Each face of a toy's cased ring magnet is one pole, and a mark on it says which. Two marks per ring, so 10,000 a year.

- Seat: the flat part of a moulded ABS face, between radii 4.6 and 16.4 mm from the ring's axis. The mark is centred at radius 10.5.
- A 0.5 mm thread runs up the face across the mark and rubs it as the ring swings.
- Children handle the ring with damp hands and will pick at the edges.
- The letter must be readable across a table.
- It is put on by hand and should look right without being lined up at a corner.

Damp hands and a rubbing thread rule out paper, so this is self-adhesive polyester film, printed and then cut on a steel-rule die.

A round dot has no corner to pick at, and its outline looks right however it is turned; only the letter has to be set upright. At 10 mm across it nearly fills the 11.8 mm flat and leaves about 0.9 mm on each side for placing by hand. A larger one would soon run onto the rounded edges, where film lifts.

The film is 0.1 mm thick, so the thread crosses a low edge. Its grip still has to be tested, because a dot that peels off is a small part.

The part in OpenSCAD (millimetres):

```openscad
// Pole label.

$fn = 96;

LABEL_D = 10;
LABEL_T = 0.1;

cylinder(d = LABEL_D, h = LABEL_T);
```
